- A load port's stage, on which wafer pods land, stands out from an upright frame plate. One of these brackets supports it on each side.
- Coordinates in mm: x from the middle, y towards the tool, z from the floor.
- Frame plate: front at y -8, drilled from behind wherever needed.
- Stage base: 12 thick, underside at z 820, reaching forward to y -402.
- A pan closes the stage below, with its upper face at z 737.5.
- Between the brackets a lift carriage runs, on its wider side out to x -125.5. Outside them fits a cover 279 wide inside. Its front slopes from y -54 at z 303 to y -256 at z 737.
- A board plate, end sensors and cable holders mount on the brackets' sides.
- Three M4 screws hold the cover to each bracket. Unscrewed, it hangs on two 4 mm pins pressed into each.
- Load: a pod set down with 300 N at y -236 gives 300 × 0.228 = 68 N m, half to each.
- 1,200 are made a year, with few hours for fitting.

Each bracket takes 34 N m into the frame, and on the left only 14 lies between carriage and cover. I mill it from 12 thick 6061-T6 plate and anodise it. That leaves 2 to the carriage there, while the cover's side lies against the bracket.

- **Thickness:** the edges take M6 threads from the frame and the stage base, and 12 leaves 3 of metal on each side of them. No welded or folded flange is needed.
- **Depth:** the back edge runs from z 334 to 820, with end screws 360 apart. The set-down pulls with 34 / 0.36 = 94 N on each side.
- **Outline:** an arm 82.5 deep lies under the base, as far as y -395. Below it the front edge follows the cover's slope, 14 behind it.
- **One piece for both sides:** every side hole goes right through, and the plate carries the holes of both hands. Left and right can't be mixed up.
- The arm also has a slot of 110 × 36.

The part in FreeCAD (millimetres):

```python
"""Gusset. Carries the stage, inside the drive cover.

Here x runs from the middle of the plate's thickness, which stands at x -133.5 on the left and 133.5 on the right. y and z are as in the brief.
"""

import math
import FreeCAD as App
import Part
from FreeCAD import Vector

RIGHT, FRONT, UP, DOWN = Vector(1, 0, 0), Vector(0, -1, 0), Vector(0, 0, 1), Vector(0, 0, -1)
SHEET = 1.5
PRESS = 0.02
LIFT_STROKE = 360
FRAME_FRONT = -8
FRAME_BACK = 8
STAGE_BOTTOM = 736
BASE_TOP, BASE_BOTTOM, BASE_FRONT = 832, 820, -402
WEDGE_TIP, WEDGE_LEAN = (-54, 303), 25
HANGERS = [(-45, 726), (-205, 726)]
GUSSET_T, GUSSET_BOTTOM = 12, 334
TRAY_Y = -118
TRAY_BOTTOM = 520
TRAY_TOP = 720
CLIP_ARM = 9
LARGE_BUSH = 19
SLOPE_RUN = 23
STAGE_RUN_Z = 751
ROD_Z = 793
CARRIAGE_SHOULDER = -54
RAIL_PIN_D = 4


def tan(degrees):
    return math.tan(math.radians(degrees))


def wedge_y(z):
    return WEDGE_TIP[0] - (z - WEDGE_TIP[1]) * tan(WEDGE_LEAN)


LIFT_SENSORS_AT = [(-29, ROD_Z + 8), (-29, ROD_Z + CARRIAGE_SHOULDER - LIFT_STROKE + 14)]
GUSSET_BUSH = (-185, 785)
PITCH = {2.5: 0.45, 3: 0.5, 4: 0.7, 5: 0.8, 6: 1, 8: 1.25, 10: 1.5}

GUSSET_MOUNTS = [
    (-38, GUSSET_BOTTOM + 8),
    *[(wedge_y(z) + SLOPE_RUN, z) for z in (392, 440)],
    (-160, 745), (-235, STAGE_RUN_Z),
    (-92, 478), (-200, 722), (-325, STAGE_RUN_Z),
]
GUSSET_CLIPS = [(y, z + CLIP_ARM) for y, z in ((-55, 425), (-60, 760), (-105, 760))]
SUNK_M6 = FRAME_BACK - 6.5
GUSSET_SCREWS = [Vector(0, SUNK_M6, z) for z in (410, 530, 650, 770)]
BASE_TOP_SCREWS = [Vector(0, y, BASE_TOP - 6.5) for y in (-60, -210, -360)]
WEDGE_HOLES, TRAY_HOLES = [(-45, 390), (-45, 700), (-205, 700)], [(TRAY_Y - 14, TRAY_BOTTOM + 15), (TRAY_Y - 14, TRAY_TOP - 12)]
PAN_SCREWS = [Vector(0, y, STAGE_BOTTOM) for y in (-280, -375)]

half, low, sill = GUSSET_T / 2, GUSSET_BOTTOM, STAGE_BOTTOM + SHEET


def slot(y, z, length, width):
    r, run = width / 2, (length - width) / 2
    a, b = Vector(-half, y - run, z - r), Vector(-half, y + run, z - r)
    c, d = Vector(-half, y + run, z + r), Vector(-half, y - run, z + r)
    wire = Part.Wire([
        Part.LineSegment(a, b).toShape(),
        Part.Arc(b, Vector(-half, y + run + r, z), c).toShape(),
        Part.LineSegment(c, d).toShape(),
        Part.Arc(d, Vector(-half, y - run - r, z), a).toShape(),
    ])
    return Part.Face(wire).extrude(RIGHT * GUSSET_T)


def holes(centres, d):
    return [Part.makeCylinder(d / 2, GUSSET_T, Vector(-half, y, z), RIGHT) for y, z in centres]


def tap(seats, way, d, length):
    """Tapped holes for a set of screws: two pitches past their tips and drilled two more."""
    pitch = PITCH[d]
    return [Part.makeCylinder(size / 2, depth, seat, way)
            for size, depth in ((d, length + 2 * pitch), (d - pitch, length + 4 * pitch))
            for seat in seats]


corners = [
    (FRAME_FRONT, low), (FRAME_FRONT, BASE_BOTTOM),
    (BASE_FRONT + 7, BASE_BOTTOM), (BASE_FRONT + 7, sill),
    (wedge_y(sill) + 14, sill), (wedge_y(low) + 14, low),
]
profile = Part.makePolygon([Vector(-half, y, z) for y, z in corners + corners[:1]])
piece = Part.Face(profile).extrude(RIGHT * GUSSET_T)
for (y, z), radius in ((corners[4], 8), (corners[5], 5)):
    edges = [e for e in piece.Edges if e.CenterOfMass.distanceToPoint(Vector(0, y, z)) < 0.01]
    piece = piece.makeFillet(radius, edges)

piece = piece.cut(slot(-300, 783, 110, 36))
piece = piece.cut(
    holes([GUSSET_BUSH], LARGE_BUSH)
    + holes(GUSSET_MOUNTS + GUSSET_CLIPS, 3)
    + holes(WEDGE_HOLES + TRAY_HOLES, 4)
    + holes(LIFT_SENSORS_AT, 3)
    + holes(HANGERS, RAIL_PIN_D - PRESS)
)
piece = piece.cut(
    tap(GUSSET_SCREWS, FRONT, 6, 25)
    + tap(BASE_TOP_SCREWS, DOWN, 6, 16)
    + tap(PAN_SCREWS, UP, 4, 10)
)

result = piece.removeSplitter()
Part.show(result)
```
